This is the floor of a CO2 incubator's case; 1,000 a year. Positions in mm: x from the centreline, y from the front face, z from the underside.

- Case: 660 deep, side walls 641.6 apart inside, front frame from z 66.3 up. The walls' returns stand 524.6 apart at the front and 555.6 at the rear.
- M10 feet at x ±287, y 50 and 610: 883 N each with a second loaded cabinet on top. Each passes through an S235 plate, 56 (x) x 76 (y) x 3.4 thick, welded onto the floor inside.
- M4 chamber supports: x ±180, y 554.
- M4 earth studs, pressed in (x/y): 170/620, 125/620 and -195/290.
- Front (x/z): M18 drain coupling 0/47, M12 gas port 93/28, 22 mm lock 232/30 with its M3 screw at 232/11.
- Rear (x/z): C14 inlet 230/42, network module 50 x 24 at -130/36, gas valve -230/32 with an M3 screw 14 to either side.
- Rear cover's lower lip: z 83 to 105, M4 screw at 0/93.
- Hoses at x 0 and 93, y 20 to 105, and a sensor at x -90, y 440 are reached from below, as the cabinet cannot be turned over.
- A hex key enters the lock from below at x 196.5, y 12.

The floor has to carry two cabinets and still let hands in from below. I chose 1.9 mm DC01, laser cut, folded and powder coated with the welded case.

- **Sides:** legs 24 mm high lap inside the walls for spot welding. The feet stand 34 mm inside the legs' outer faces, so 2 x 180 kg x 9.81 / 4 = 883 N has a short way to each wall. The bare floor would still not hold it: 883 N x 34 mm = 30 N·m on a strip 76 mm wide, less the 11 mm hole, gives about 770 MPa, and DC01 yields at 280 at most. The welded foot plates are therefore a must; plate and floor together bend at about 200 MPa in the plate, against 235 for S235. But the plate ends 28 mm inward of the foot, and the bare floor carries the 30 N·m on from there: about 660 MPa if it stayed on a strip 76 mm wide. To stay under 280 it must spread over at least 180 mm of floor or pass into the upstands, and no sum shows yet that it does. The floor's bending there is to be tested.
- **Front:** the upstand is 66 mm high, which leaves about 10 mm of metal above the drain coupling's 18.5 mm hole.
- **Rear:** the upstand is 110 mm high, so it backs the cover's lip over its full height and holds the inlet, network module and valve.
- **Opening:** 300 x 460 mm from y 30 to 490 reaches both the hoses and the sensor. Eight holes round it take clinch nuts for a hatch.
- **Lock:** a 16 x 6 mm slot admits the hex key.

Pairs of slots leave bars for cable ties.

The part in CadQuery (millimetres):

```python
"""Base."""

import cadquery as cq

T = 1.21
THICK = 1.9
M3 = 3.4
M4 = 4.5
M10 = 11
CLINCH = 5.4
W = 644
D = 660
LAP = 24
PLINTH_W, PLINTH_H = 524, 66
SILL_W, SILL_H = 555, 110
FOOT_LINES = (50, D - 50)
FEET = [(x, y) for x in (-287, 287) for y in FOOT_LINES]
DRAIN, SAMPLE, LOCK, LOCK_SCREW = (0, 47), (93, 28), (232, 30), 19
HATCH_W = 300
HATCH_L = 460
HATCH_Y = 260
HATCH_LIP = 22
HATCH_SCREWS = [(x * (HATCH_W + HATCH_LIP) / 2, y) for x in (-1, 1) for y in (-220, 0, 220)] + [(0, y * (HATCH_L + HATCH_LIP) / 2) for y in (-1, 1)]
BOLT_X = -39.5
BOLT_Y = 12
INLET, INLET_CUT, NETWORK, NETWORK_CUT = (230, 42), (27.5, 32), (-130, 36), (50, 24)
VALVE, VALVE_SCREW = (-230, 32), 14
BOX_W = 592
BOX_H = 740
BOX_Z = 475
BOX_SCREWS = [(x * (BOX_W / 2 + 12), z) for x in (-1, 1) for z in (-300, 300)] + [(x, BOX_H / 2 + 12) for x in (-200, 0, 200)] + [(0, -BOX_H / 2 - 12)]
BASE_EARTHS = [(170, 620), (-195, 290), (125, 620)]
TIE_LINES = (480, 220)
BASE_TIES = [(x, y) for x in (-265, -235, -182, 182, 200, 220, 250) for y in TIE_LINES]
CD = 570
NOSE = 5
BACK = CD - NOSE
POSTS = [(x, BACK - 11) for x in (-180, 180)]
TRAY_Z = 300
TRAY_SCREWS = [(x, z) for x in (-286, 286) for z in (-110, 110)]
REAR_SCREWS = [(x, BOX_Z + z) for x, z in BOX_SCREWS] + [(x, TRAY_Z + z) for x, z in TRAY_SCREWS]


def holes(tool, places, d, depth=4):
    return tool.pushPoints(places).circle(d / 2).extrude(depth, both=True)


def windows(tool, places, size, depth=4):
    return tool.pushPoints(places).rect(*size).extrude(depth, both=True)


def tie_bars(tool, places):
    """Two slots leave a bar for a cable tie."""
    return windows(tool, [(x + k * 4, y) for x, y in places for k in (-1, 1)], (3, 7))


def angle(plane, width, height, t=THICK):
    """A bent strip: an upright wall with a lap along the floor."""
    r = 2 * t
    return (
        cq.Workplane(plane)
        .moveTo(0, height)
        .lineTo(0, r)
        .tangentArcPoint((r, 0), relative=False)
        .lineTo(LAP, 0)
        .lineTo(LAP, t)
        .lineTo(r, t)
        .tangentArcPoint((t, r), relative=False)
        .lineTo(t, height)
        .close()
        .extrude(width / 2, both=True)
    )


def channel(width, length, legs, t=THICK):
    """A U whose back lies on the floor."""
    inside = (
        cq.Workplane("XY")
        .box(width - 2 * t, length + 2, legs, centered=(True, True, False))
        .edges("|Y and <Z")
        .fillet(t)
        .translate((0, 0, t))
    )
    return (
        cq.Workplane("XY")
        .box(width, length, legs, centered=(True, True, False))
        .edges("|Y and <Z")
        .fillet(2 * t)
        .cut(inside)
    )


base = (
    channel(W - 2 * T, D - 4 * THICK, LAP)
    .translate((0, D / 2, 0))
    .union(angle(cq.Plane.named("YZ"), PLINTH_W, PLINTH_H))
    .union(angle(cq.Plane(origin=(0, D, 0), xDir=(0, -1, 0), normal=(-1, 0, 0)), SILL_W, SILL_H))
)

# floor
floor = holes(cq.Workplane("XY"), FEET, M10)
floor = holes(floor, POSTS, M4)
floor = holes(floor, BASE_EARTHS, 4)
floor = tie_bars(floor, BASE_TIES)
floor = holes(floor, [(x, HATCH_Y + y) for x, y in HATCH_SCREWS], CLINCH)
floor = windows(floor, [(LOCK[0] + BOLT_X + 4, BOLT_Y)], (16, 6))  # a hex key frees the lock through this slot
hatch = (
    cq.Workplane("XY")
    .box(HATCH_W, HATCH_L, 8)
    .edges("|Z")
    .fillet(20)
    .translate((0, HATCH_Y, 0))
)

# plinth
front = cq.Workplane("XZ")
for place, d in ((DRAIN, 18.5), (SAMPLE, 12.5), (LOCK, 22.5), ((LOCK[0], LOCK[1] - LOCK_SCREW), M3)):
    front = holes(front, [place], d)

# sill
rear = holes(cq.Workplane("XZ", origin=(0, D, 0)), [VALVE], 17)
rear = holes(rear, [(VALVE[0] + k * VALVE_SCREW, VALVE[1]) for k in (-1, 1)], M3)
rear = windows(rear, [INLET], INLET_CUT)  # IEC 60320 C14 inlet
rear = windows(rear, [NETWORK], NETWORK_CUT)
rear = holes(rear, REAR_SCREWS, CLINCH)

result = base.cut(floor).cut(hatch).cut(front).cut(rear)
```
